- Clamps a separate knife-edge ring against a CF40 flange, at any angle of the bolt holes. Depths are from the mating face.
- Knife-edge ring: 48.1 across, with a flat back from 38.9 to 46.7 and an eased rear edge. Its tip stands 6.95 ±0.02 above its back and must end 0.61 to 0.71 deep.
- Tube: 38.1 outside. This part turns and slides on it when unbolted, and must find its seat by hand.
- Gasket: 48.13 across, reaching 1.0 deep; it needs a centring wall 48.2 to 48.4 across.
- Mate and bolts: 69 to 70.5 across, 12.7 thick, six M6 or 1/4-28 on 58.7, pulling 60 to 90 kN in all.
- Helium sprayed at the rim has to reach the gasket.
- Outside the vacuum, baked at 450 °C. Two per fitting: 3,000 a year.

One pocket does two jobs: it holds the knife-edge ring and centres the gasket. It is 48.3 across and 7.6 ±0.02 deep, which sets the knife tip 0.61 to 0.69 under the face. Pocket and face are turned in one chucking to hold that depth. The pocket's corner has a 0.2 relief.

Behind it a shoulder 5.1 thick pushes on the knife-edge ring. Its bore of 39.6 turns freely on the tube and lets the ring hang 0.75 off centre. The mouth is broken to 48.7, 1.0 a side over the other ring's rear edge, so it still slides on.

Holes of 6.8 clear both bolts. Two milled grooves, 1.5 by 1.3 deep, carry helium through the pocket's wall.

The material is 304 bar, which bakes uncoated. The weak spot is the metal beside the holes, 1.6 to 1.9 mm. I estimate that it yields at full bolt load and leaves a slight dish; the set thickness rules out a deeper ring.

CAD program (build123d, mm):

```python
"""Bolt ring."""

from build123d import *

FLANGE_D = 69.3
FLANGE_T = 12.7
BOLT_CIRCLE = 58.7
BOLT_HOLE_D = 6.8  # clears M6 and 1/4-28
BOLT_COUNT = 6
RECESS_D = 48.3  # centres the CF40 copper gasket
GROOVE_W = 1.5  # leak-check grooves
GROOVE_DEPTH = 1.3
POCKET_DEPTH = 7.6
RING_BORE_D = 39.6
RELIEF_W = 1.2  # in the pocket's corner, so that the insert seats flat
RELIEF_DEPTH = 0.2
RIM_CHAMFER = 0.8
EDGE_BREAK = 0.3
MOUTH_BREAK = 0.2  # of the recess and of a ring's shoulder
FIRST_HOLE = 180 / BOLT_COUNT  # degrees from a leak groove


def pocket_section():
    """Half section of a ring's shoulder and of the relief at the foot of its pocket, as (r, z)."""
    relief = RECESS_D / 2 + RELIEF_DEPTH
    return [(RING_BORE_D / 2, -POCKET_DEPTH - MOUTH_BREAK), (RING_BORE_D / 2 + MOUTH_BREAK, -POCKET_DEPTH),
            (relief, -POCKET_DEPTH), (relief, RELIEF_W / 2 - POCKET_DEPTH), (RECESS_D / 2, RELIEF_W - POCKET_DEPTH)]


inside = [(RING_BORE_D / 2, -FLANGE_T), *pocket_section()]
root_r = 0

with BuildPart() as disc:
    with BuildSketch(Plane.XZ) as section:
        Polygon(*inside, (RECESS_D / 2, 0), (FLANGE_D / 2, 0), (FLANGE_D / 2, -FLANGE_T), align=None)
        chamfer(section.vertices().group_by(Axis.Y)[0].sort_by(Axis.X)[-1], RIM_CHAMFER)
        chamfer(section.vertices().group_by(Axis.Y)[0].sort_by(Axis.X)[0], EDGE_BREAK)
        chamfer(section.vertices().group_by(Axis.Y)[-1].sort_by(Axis.X)[-1], EDGE_BREAK)
        chamfer(section.vertices().group_by(Axis.Y)[-1].sort_by(Axis.X)[0], MOUTH_BREAK)
        if root_r:
            fillet(section.vertices().sort_by_distance(inside[-1])[0], root_r)
    revolve(axis=Axis.Z)
    # Bolt holes, chamfered on both faces
    with Locations(Plane.XY, Plane((0, 0, -FLANGE_T), x_dir=(1, 0, 0), z_dir=(0, 0, -1))):
        with PolarLocations(BOLT_CIRCLE / 2, BOLT_COUNT, FIRST_HOLE):
            CounterSinkHole(BOLT_HOLE_D / 2, BOLT_HOLE_D / 2 + EDGE_BREAK, counter_sink_angle=90)
    # Two opposite leak-check grooves, from the rim to the gasket's edge
    with BuildSketch():
        Rectangle(FLANGE_D, GROOVE_W)
        Rectangle(RECESS_D - GROOVE_W, GROOVE_W, mode=Mode.SUBTRACT)
    extrude(amount=-GROOVE_DEPTH, mode=Mode.SUBTRACT)

result = disc.part
```
